The part carries a motor's magnet ring on a pump shaft and passes its torque on. Measured from its front face, in mm:
- Shaft 15.97 in diameter, with a key 5 wide whose top is 10 from the axis. The key reaches 10.5 into the part from the front.
- Magnet ring: bore 40, 14 long, front end at 5.5; to be held without stress, as magnets chip. It runs with a 0.6 air gap.
- Counterweights bear on both ends, at 0 and 31; their hubs are 25 in diameter. A shaft nut clamps the whole stack.
- The stator's windings leave a 53.6 bore around it, and the Hall board behind them a 52 bore.
- Up to 0.75 N·m at 3,300 rpm, in warm room air.
- Quantity: 3,000 a year.

Because the shaft nut clamps the stack through this part, it is steel, with square ends 31 mm apart. Free-cutting steel turns quickly, and the stress is low.

The ring is bonded, not pressed, on a seat of 39.97 mm. At 0.75 N·m the bond sees 37.5 N over π × 40 × 14 mm², about 0.02 MPa. A lip 43 in diameter and 5.5 long stops the ring at its place and stays well inside the windings.

Behind the seat the sleeve drops to 25 mm, the size of the counterweight's hub, since more metal there would do nothing.

The bore is 16 mm, close on the shaft, to keep the air gap even. The keyway is 5.05 wide and runs right through, so that a broach can cut it. The key's straight part bears on about 8 × 2 mm, at 94 N or 6 MPa. The keyway's corners leave about 1.9 mm of wall at the thin end.

The model, in FreeCAD:

```python
"""Rotor sleeve."""

import FreeCAD as App
import Part
from FreeCAD import Vector

LEAD = 0.5
SHAFT_D = 16
SHAFT_FIT = 0.03
SLEEVE_D = 25
SLEEVE_L = 31
SLEEVE_STEP = 5.5
SLEEVE_LIP = 43
KEY_SLOT = 5.05
KEY_HUB = 2.3
MOTOR_BORE = 40
MOTOR_STACK = 10
ROTOR_OVER = 2


def turned(profile):
    """A solid of revolution about z, from (diameter, z) points."""
    points = [Vector(d / 2, 0, z) for d, z in profile]
    face = Part.Face(Part.makePolygon(points + points[:1]))
    return face.revolve(Vector(0, 0, 0), Vector(0, 0, 1), 360)


def keyed_bore(length, play=0):
    bore = Part.makeCylinder((SHAFT_D + play) / 2, length)
    depth = SHAFT_D / 2 + KEY_HUB
    width = KEY_SLOT + play
    key = Part.makeBox(depth, width, length, Vector(0, -width / 2, 0))
    corners = [e for e in key.Edges
               if abs(e.CenterOfMass.x - depth) < 1e-4 and abs(e.CenterOfMass.z - length / 2) < 1e-4]
    return bore.fuse(key.makeFillet(0.2, corners))


ROTOR_END = SLEEVE_STEP + MOTOR_STACK + 2 * ROTOR_OVER
SLEEVE = [(SLEEVE_LIP, 0), (SLEEVE_LIP, SLEEVE_STEP), (MOTOR_BORE - SHAFT_FIT, SLEEVE_STEP), (MOTOR_BORE - SHAFT_FIT, ROTOR_END - 0.5),
          (MOTOR_BORE - 1, ROTOR_END), (SLEEVE_D, ROTOR_END), (SLEEVE_D, SLEEVE_L)]

sleeve = turned([(SHAFT_D - 1, LEAD + 0.5), (SHAFT_D + 2 * LEAD, 0), *SLEEVE, (SHAFT_D - 1, SLEEVE_L)])
sleeve = sleeve.cut(keyed_bore(SLEEVE_L))

result = sleeve
Part.show(result)
```
